This plate closes the back of a small robot's trunk, which is 95 mm wide, and carries its electronics. Seen from behind, in mm from the middle and the trunk's underside:

- Frame: M2 nuts 40.5 either side; 10, 21, 53 and 70.5 up.
- Controller, 58 x 56, behind the plate, centred 34 up: M2.5 holes 25 either side, 10 and 58 up. Its supply pads are 15 left, 57.5 up; their wires come from inside in an 11.4 x 5.4 grommet.
- Seven three-core leads a side come from inside to sockets 23 out, 17 to 40 up.
- Rocker switch, snap-in 19 x 12.7: 22 right, 77.5 up.
- Cable socket, M6 bush: 28 left, 77.5 up.
- Radio receiver, 24 x 16, taped on: 5 left, 81 up.

Wires from switch and socket reach the controller's top edge with an 11 mm wide plug. Loads are fingers on plugs and switch. Indoors; 500 a year.

Nothing here carries more than a finger's push, so 1.0 mm aluminium 5052 is enough, left flat and laser cut. At 94 x 92 mm the plate stays inside the trunk's width and ends 3 mm above the receiver.

The three-core leads pass through two slots, 8 x 32 mm, beside the controller, close to their sockets. A window of 43 x 6.5 mm just above the board lets the switch's and socket's wires through with their plug already on.

The supply wires get an opening of their own, right in front of their pads. The grommet grips them there, so a tug does not reach the solder. Between this opening and the window a strip of 2 mm remains, the narrowest on the plate.

The switch's opening is 0.04 mm tight on its length, for the snap. The controller stands on four posts pressed into 4.2 mm holes, which keeps its solder side off the metal.

The part in build123d (millimetres):

```python
"""Back plate."""

from math import asin, atan2, cos, radians, sin, tan
from build123d import *

PANEL_T = 1.0
M2_CLEAR = 2.2
CLINCH_HOLE = 4.2
GRIP = 0.04
SIDE = 47.5
TRUNK_HIGH = 88
FRAME_X = 40.5                                       # both columns of screws into the frame's nuts
BACK_SCREW_Z = (10, 70.5)
BOARD_H = 56
BOARD_Z = 34
BOARD_HOLES = [(x, y) for x in (-25, 25) for y in (-24, 24)]
POWER_PADS = (-15, 23.5)
COVER_SCREW_Z = (21, 53)
SWITCH_AT = (22, 77.5)
LINK_AT, LINK_THREAD = (-28, SWITCH_AT[1]), 6        # 3.5 mm stereo socket for the PC's serial cable
BACK_WINDOW_X = 30.5
OVER_BOARD, SIGNAL_WINDOW = BOARD_Z + BOARD_H / 2 + 3.5, (43, 6.5)                     # where the wires of switch and link socket pass the back plate
POWER_WAY, POWER_SLOT = (POWER_PADS[0], BOARD_Z + POWER_PADS[1]), (11.4, 5.4)          # grommet that grips the supply pair before its pads


def outline(*marks):
    """A face from its corners, counter-clockwise: (x, y), (x, y, corner radius) or, for a round end about that centre, (x, y, 0, radius)."""
    marks = [(Vector(*m[:2]), *m[2:], 0, 0)[:3] for m in marks]
    runs = []
    for (a, _, ra), (b, _, rb) in zip(marks, marks[1:] + marks[:1]):
        angle = atan2((b - a).Y, (b - a).X) - asin((rb - ra) / (b - a).length)
        right = Vector(sin(angle), -cos(angle))
        runs.append([a + right * ra, b + right * rb, Vector(cos(angle), sin(angle))])
    edges = []
    for before, after, (_, corner, round_end) in zip(runs[-1:] + runs, runs, marks):
        if corner:
            setback = corner * tan(radians(before[2].get_angle(after[2])) / 2)
            before[1], after[0] = before[1] - before[2] * setback, after[0] + after[2] * setback
        if corner or round_end:
            edges.append(Edge.make_tangent_arc(before[1], before[2], after[0]))
    return Face(Wire(edges + [Edge.make_line(a, b) for a, b, _ in runs]))


def round_holes(points, d=M2_CLEAR):
    with BuildSketch() as holes:
        with Locations(*points):
            Circle(d / 2)
    return holes.sketch


half, high = SIDE - 0.5, TRUNK_HIGH + 4
with BuildPart() as part:
    with BuildSketch():
        add(outline((-half, 0, 3), (half, 0, 3), (half, high, 2), (-half, high, 2)))
        with Locations((-36, high), (36, high)):
            RectangleRounded(5, 4, 1, mode=Mode.SUBTRACT)
        with Locations((-BACK_WINDOW_X, BOARD_Z - 3.5), (BACK_WINDOW_X, BOARD_Z - 3.5)):     # cable ways
            RectangleRounded(8, 32, 2, mode=Mode.SUBTRACT)
        with Locations((0, OVER_BOARD)):                         # passes the panel's plug
            RectangleRounded(*SIGNAL_WINDOW, 2, mode=Mode.SUBTRACT)
        with Locations(POWER_WAY):                               # for the supply pair's grommet
            SlotOverall(*POWER_SLOT, mode=Mode.SUBTRACT)
        add(round_holes([LINK_AT], LINK_THREAD + 0.2), mode=Mode.SUBTRACT)
        with Locations(SWITCH_AT):                               # 19 x 12.7 rocker switch
            Rectangle(19 - GRIP, 12.7, mode=Mode.SUBTRACT)
        add(round_holes([(s * FRAME_X, z) for s in (-1, 1) for z in BACK_SCREW_Z + COVER_SCREW_Z], 2.4), mode=Mode.SUBTRACT)
        add(round_holes([(x, BOARD_Z + y) for x, y in BOARD_HOLES], CLINCH_HOLE), mode=Mode.SUBTRACT)
    extrude(amount=PANEL_T)

result = part.part
```
